- Job: covers the live solder pins of a battery post on the front of a circuit board. A screwdriver used at the wire terminal beside them could otherwise touch them.
- Datum: the post's centre on the board's front face; x right, y up.
- Pins: six, 1.4 mm thick, at x = −3, 0 and 3, y = ±3, standing 1 mm proud.
- A breaker hides everything left of x = −0.1. Beside the pad it stands 2 mm off the board.
- The terminal block begins at x = 8.0 and stands 14.5 mm proud.
- The board ends at y = 10.5.
- Up to 57 V DC, air at 40 °C, no movement.
- It goes on after soldering, before the breaker is in place.
- One per shelf, 2,000 a year.

Soft material is the point: a hard plate would rock on pins that stand 1 mm proud, while chloroprene rubber gives over them and lets its adhesive reach the board around them.

The pad is 9.2 mm wide, from x = −1.5 to 7.7. On the right it leaves 0.3 mm at the terminal block, and no pin lies under that gap. On the left it reaches 1.4 mm under the breaker. A pad that stopped beside the breaker, at x = 0.2, would leave a gap of 0.3 mm right over the two pins at x = 0, and a blade that slides down the breaker's side could push the soft edge away and touch them. The left edge lies midway between these pins and the two at x = −3, 0.8 mm from either, so it sticks to the board there. Even a pad placed by hand right against the terminal block still reaches 1.1 mm under the breaker. It is 14 mm high, so it reaches 3.3 mm past the pins above and below and has a border to stick by. At 2 mm thick it fits the space under the breaker, where a 3 mm pad would have to be squeezed by a third along its whole edge. Only where it rises over the two pins at x = 0 does the breaker press it down, and at least 1 mm of rubber stays over the pin ends, ample insulation for 57 V.

It is die-cut from self-adhesive sheet, with 1 mm corners that are less apt to peel. There are no holes and no screws near the live pins.

The model, in CadQuery:

```python
"""Pin pad. Adhesive rubber over the last post's pins, which no breaker hides from a screwdriver at the load terminals"""

import cadquery as cq

PAD = 9.2, 14, 2  # as thick as the space under the breaker
LEFT = -1.5  # under the breaker, midway between two pairs of pins

t = PAD[2]
corner = 1

result = (
    cq.Workplane("XY")
    .center(LEFT + PAD[0] / 2, 0)
    .rect(PAD[0], PAD[1])
    .extrude(t)
    .edges("|Z")
    .fillet(corner)
)
```
